- This gear sits on the motor that swings a welding robot about its floor axis, and drives the large gear of that axis.
- Datum: the free end of the motor shaft, measured back towards the motor.
- Shaft: 22 mm across; a 6 mm key stands 2.5 mm out of it, from 2 to 47 mm.
- Mating gear: 72 teeth, module 2, 20°, lying from 2 to 16 mm. Its teeth are thinned by 0.08 mm.
- Centres: 95 mm, fixed by machining; nothing adjusts them. The pair may have up to 0.2 mm of play.
- The gear enters with the motor through a 60 mm bore, which ends 2 mm beyond the shaft.
- Load: 14 N m at peak, both ways, at up to 4,400 rpm, in grease.
- Volume: 300 a year.

Centres of 95 mm at module 2 need 95 teeth in all, which leaves 23 for the pinion. Its tip circle is then 50 mm and passes the 60 mm bore. Since the centres cannot be set, I thin its teeth by 0.08 mm too, for 0.16 mm of play in the pair.

The peak tooth force is 14/0.023 = 609 N, modest for module 2. Wear from constant reversing matters more, so I use 42CrMo4, hobbed and then induction-hardened on the teeth, with the bore ground. The teeth are 17 mm wide and overlap the mating gear at both ends.

Behind them a 12 mm hub carries an M5 set screw that presses on the key. The hub is 39 mm across, less than the 41 mm root circle, so the hob runs out freely.

CAD program (build123d, mm):

```python
"""J1 pinion."""

import math
from typing import NamedTuple
from build123d import *

ORIGIN = Vector(0, 0, 0)
UP = Vector(0, 0, 1)
FAR = Vector(0, 1, 0)
BACK = Vector(1, 0, 0)
LEAD = 0.6  # lead-in chamfer
PITCH = {3: 0.5, 4: 0.7, 5: 0.8, 6: 1, 8: 1.25, 10: 1.5, 12: 1.75, 25: 1.5}
DRILL_POINT = 0.182  # height of a 140 degree point, per diameter


def on(way, point=ORIGIN, turn=0):
    """A place at point whose z runs along way."""
    return Plane(point, x_dir=FAR if abs(way.X) > 0.99 else BACK - way * way.X, z_dir=way).location * Rot(0, 0, turn)


def plan(z):
    return Plane.XY.offset(z)


def polar(r, angle):
    return Vector(r * math.cos(math.radians(angle)), r * math.sin(math.radians(angle)))


def evenly(count, first=0):
    return [first + 360 * k / count for k in range(count)]


def closed(runs):
    """The face inside points and three-point arcs, joined by straight lines."""
    edges = []
    for run, after in zip(runs, runs[1:] + runs[:1]):
        if len(run) == 3:
            edges.append(Edge.make_three_point_arc(*run))
        if (after[0] - run[-1]).length > 1e-6:
            edges.append(Edge.make_line(run[-1], after[0]))
    face = Face(Wire(edges))
    return face if face.normal_at().Z > 0 else closed([run[::-1] for run in runs[::-1]])


def outline(corners):
    """A polygon of corners (x, y), or (x, y, radius) where they are rounded."""
    points, runs = [Vector(*c[:2]) for c in corners], []
    for k, (corner, p) in enumerate(zip(corners, points)):
        if len(corner) < 3 or not corner[2]:
            runs.append((p,))
            continue
        u, v = (points[k - 1] - p).normalized(), (points[(k + 1) % len(points)] - p).normalized()
        half, r = math.radians(u.get_angle(v)) / 2, corner[2]
        runs.append((p + u * (r / math.tan(half)), p + (u + v).normalized() * (r / math.sin(half) - r), p + v * (r / math.tan(half))))
    return closed(runs)


def oblong(x0, x1, y0, y1, r=0):
    return outline([(x0, y0, r), (x1, y0, r), (x1, y1, r), (x0, y1, r)])


def disc(d, x=0, y=0):
    return Face(Wire.make_circle(d / 2, Plane((x, y, 0))))


def chamfered(profile):
    """A turned profile (r, z), with the chamfers that corners (r, z, size) ask for."""
    points, out = [Vector(*p[:2]) for p in profile], []
    for k, p in enumerate(points):
        ends = (points[k - 1], points[(k + 1) % len(points)]) if len(profile[k]) > 2 else ()
        out += [tuple(p + (q - p).normalized() * profile[k][2])[:2] for q in ends] or [profile[k]]
    return out


def spin(corners, place=Location(), mode=Mode.ADD):
    """Revolves corners (r, z) about the z of place."""
    revolve(place * (Plane.XZ * outline(corners)), Axis(place), mode=mode)


def pad(face, way, length, draft=0, mode=Mode.ADD):
    """Extrudes a placed sketch along way."""
    extrude(face if face.normal_at().dot(way) > 0 else -face, length, taper=draft, mode=mode)


class Taps(NamedTuple):
    """Tapped holes of size M, plain at the major diameter, with the tap drill's hole beyond the thread."""

    way: Vector
    points: list
    size: int
    depth: float

    @property
    def pitch(self):
        return PITCH[self.size]

    @property
    def drill(self):
        return math.ceil((self.size - self.pitch) * 10 - 1e-6) / 10

    @property
    def drilled(self):
        return self.depth + 2 * self.pitch

    def cutters(self):
        return sized_holes(self, self.size)

    def threads(self):
        return [{"male": False, "d": self.size, "pitch": self.pitch, "from": p, "to": p - self.way * self.depth} for p in self.points]


def sized_holes(holes, d):
    r, core = d / 2, holes.drill / 2
    profile = outline([(0, -holes.drilled - DRILL_POINT * holes.drill), (core, -holes.drilled), (core, -holes.depth), (r, -holes.depth), (r, 0.5), (0, 0.5)])
    return [on(holes.way, p) * Solid.revolve(Plane.XZ * profile, 360, Axis.Z) for p in holes.points]


def machine(*features):
    for feature in features:
        add(feature.cutters(), mode=Mode.SUBTRACT, clean=False)


class Servo(NamedTuple):
    """A flange-mounted AC servo motor with brake and absolute encoder."""

    frame: int
    spigot: int
    spigot_length: float
    bolts: int
    screw: int
    flange: int
    shaft: int
    shaft_length: int
    key: int
    stator: int
    brake: int
    cap: int
    cap_d: int
    corners: tuple = (45, 135, 225, 315)


J1_MOTOR = Servo(130, 110, 4, 145, 8, 14, 22, 55, 6, 106, 20, 24, 80)
J1_MODULE = 2
J1_PINION_TEETH = 23
J1_BACKLASH = 0.04
KEY_TOP = {2: 0.8, 3: 1.2, 5: 2, 6: 2.5, 8: 3}  # ISO 773 keys stand this far out of their shafts


def spur_outline(module, teeth, backlash):
    """Involute teeth of 20 degrees, the first one on +x."""
    pitch, alpha = module * teeth / 2, math.radians(20)
    base, tip, root = pitch * math.cos(alpha), pitch + module, pitch - 1.25 * module
    involute = lambda a: math.tan(a) - a
    half = lambda r: math.degrees((math.pi / 2 - backlash) / teeth + involute(alpha) - involute(math.acos(min(base / r, 1))))
    start = max(base, root + 0.45 * module)
    flank = (start, (start + tip) / 2, tip)
    foot = min(half(start) + math.degrees(0.42 * module / root), 176 / teeth)
    bend = (root + 0.16 * (start - root) + 0.05 * module, half(start) + 0.36 * (foot - half(start)))
    runs = []
    for a in evenly(teeth):
        runs.append((polar(root, a - foot), polar(bend[0], a - bend[1]), polar(start, a - half(start))))
        runs.append(tuple(polar(r, a - half(r)) for r in flank))
        runs.append(tuple(polar(r, a + half(r)) for r in flank[::-1]))
        runs.append((polar(start, a + half(start)), polar(bend[0], a + bend[1]), polar(root, a + foot)))
    return closed(runs)


def cut_teeth(module, teeth, z0, z1, backlash):
    gaps = Face(disc(module * (teeth + 4)).outer_wire(), [spur_outline(module, teeth, backlash).outer_wire()])
    pad(plan(z0) * gaps, UP, z1 - z0, mode=Mode.SUBTRACT)


def keyway_top(shaft, key):
    return shaft / 2 + KEY_TOP[key] + 0.3


def cut_keyway(shaft, key, z0, z1):
    pad(plan(z0) * oblong(0, keyway_top(shaft, key), -key / 2, key / 2), UP, z1 - z0, mode=Mode.SUBTRACT)


J1_PINION_WIDE, J1_PINION_LONG, J1_PINION_HUB = 17, 29, 39
J1_PINION_TIP = J1_MODULE * (J1_PINION_TEETH + 2) / 2
J1_PINION = chamfered([(J1_MOTOR.shaft / 2, 0, LEAD), (J1_PINION_TIP, 0), (J1_PINION_TIP, J1_PINION_WIDE), (J1_PINION_HUB / 2, J1_PINION_WIDE), (J1_PINION_HUB / 2, J1_PINION_LONG, LEAD), (J1_MOTOR.shaft / 2, J1_PINION_LONG, LEAD)])
J1_PINION_TAP = Taps(BACK, [Vector(J1_PINION_HUB / 2, 0, 23)], 5, 8)

with BuildPart() as part:
    spin(J1_PINION)
    cut_teeth(J1_MODULE, J1_PINION_TEETH, 0, J1_PINION_WIDE, J1_BACKLASH)
    cut_keyway(J1_MOTOR.shaft, J1_MOTOR.key, 0, J1_PINION_LONG)
    machine(J1_PINION_TAP)

result = part.part
```
